A quadcopter needs a 7-inch, three-blade propeller that turns anticlockwise seen from above and pushes air down. It should give 23 N at 20,000 rpm from at most 0.33 N·m.

It sits on a flat seat, 13 mm across, with radial grooves 0.4 mm deep. A 5 mm shaft passes through. The shaft's M5 thread runs from 5.5 to 14 mm above the seat and must fill a flanged lock nut 6.4 mm tall. The next propeller's axis is 193 mm away, and a deck edge at blade height is 95 mm from this one's axis.

Owners hit branches and buy spares, so it must be tough and cheap. Our moulds fill edges thinner than 1 mm only close beside a 1 mm wall. We'll make 6,000 a year for new craft.

Tough, cheap and twisted means injection moulding, in polycarbonate. The diameter is 178 mm, which leaves about 15 mm to the next propeller and 6 mm to the deck.

The mould's limit shapes the blade. Sections are 3.5 mm thick near the hub and 1.2 mm at the tip, with an elliptic nose. They stay full toward the rear and close to a 0.4 mm edge only at the end, so that a 1 mm wall feeds it. This costs some efficiency, and the thrust must be tested.

The chord is widest, 20 mm, a third of the way out. Its slope falls from 18 degrees at 26 mm radius to 13 degrees at 81 mm. Each root meets the hub in a 1 mm fillet.

The hub is 7 mm high, so the nut starts on full thread and ends just below the shaft's tip. Three core holes between the roots thin its 3.9 mm wall. Hub and bore have 0.6 degrees of draft.

The model, in CadQuery:

```python
"""Propeller CCW."""

import math
import cadquery as cq

BLADES, HUB_D, HUB_H, HUB_BORE, HUB_DRAFT = 3, 13, 7, 5.1, 0.6
CORE_CIRCLE, CORE_D, CORE_DEPTH = 9, 1.8, 4.5  # one core hole between each two roots
CAMBER, TRAILING_EDGE, ROOT_FILLET = 0.035, 0.4, 1
CREST, TAIL_TAPER = 0.25, 1.7
BLADE = [(3.5, 4.2, -4.2, 3.8, 2.4, 3.7), (8, 4.8, -4.9, 4.4, 2, 3.5), (13, 6.1, -6.2, 5.4, 1.4, 2.9), (19, 8.4, -7.8, 6.2, 0.8, 2.3), (26, 9.8, -8.5, 6.4, 0.5, 2.1),
         (33, 10.3, -8.8, 6.4, 0.5, 2), (40, 10.2, -8.8, 6.4, 0.6, 2), (47, 9.7, -8.6, 6.2, 0.7, 1.9), (54, 8.9, -8.3, 5.8, 0.8, 1.9), (61, 7.9, -7.9, 5.3, 0.9, 1.8),
         (68, 6.8, -7.5, 4.8, 1, 1.8), (75, 5.5, -7, 4.2, 1.1, 1.7), (81, 4.2, -6.5, 3.6, 1.2, 1.6), (85, 3.1, -6.1, 3.2, 1.3, 1.5), (87.5, 1.6, -5.6, 2.8, 1.3, 1.4), (89, -1.2, -4.8, 2.1, 1.5, 1.2)]


def blade_point(row, t, lift=0):
    """A point at t of the chord from the leading edge: on the back (lift 1), the camber line (0) or the face (-1). The nose is an ellipse, and the tail curves in to its edge."""
    _, lead_y, trail_y, lead_z, trail_z, thick = row
    width = lead_y - trail_y
    closing = max(2, (1 - CREST) * width / TAIL_TAPER)
    half = lift and (thick * math.sqrt(1 - (1 - t / CREST) ** 2) if t < CREST else thick - (thick - TRAILING_EDGE) * ((t - CREST) / (1 - CREST)) ** closing) / 2
    return (lead_y - width * t, lead_z + (trail_z - lead_z) * t + 4 * CAMBER * width * t * (1 - t) + lift * half)


def blade_section(row, steps=12):
    """One curve from the trailing edge over the back, round the nose and along the face."""
    stations = range(-steps, steps + 1)
    points = [blade_point(row, 1 - math.cos(math.pi / 2 * k / steps), -math.copysign(1, k)) for k in stations]
    return cq.Workplane("YZ", origin=(row[0], 0, 0)).spline(points, parameters=list(stations)).close().val()


r, bore, lean = HUB_D / 2, HUB_BORE / 2, HUB_H * math.tan(math.radians(HUB_DRAFT))

# with its root's blend, which runs out just inside the hub
blade = (
    cq.Workplane(obj=cq.Solid.makeCone(r - 0.01, r - 0.01 - lean, HUB_H))
    .rotate((0, 0, 0), (0, 0, 1), 180)
    .union(cq.Workplane(obj=cq.Solid.makeLoft([blade_section(row) for row in BLADE])))
    .faces("%CONE")
    .edges("%BSPLINE")
    .filter(lambda edge: edge.Length() > 2)
    .fillet(ROOT_FILLET)
    .intersect(cq.Workplane("YZ", origin=(bore + 0.7, 0, 0)).rect(50, 50).extrude(100))
)

prop = (
    cq.Workplane("XZ")
    .polyline([(bore + lean, 0), (r, 0), (r - lean, HUB_H), (bore, HUB_H)])
    .close()
    .revolve(360, (0, 0, 0), (0, 1, 0))
    .rotate((0, 0, 0), (0, 0, 1), 180 / BLADES)
)
for i in range(BLADES):
    prop = prop.union(blade.rotate((0, 0, 0), (0, 0, 1), 360 / BLADES * i))

core = cq.Solid.makeCone(CORE_D / 2, CORE_D / 2 - 0.1, CORE_DEPTH)
cores = (
    cq.Workplane("XY")
    .polarArray(CORE_CIRCLE / 2, 180 / BLADES, 360, BLADES)
    .eachpoint(lambda loc: core.moved(loc))
)

result = prop.cut(cores)
```
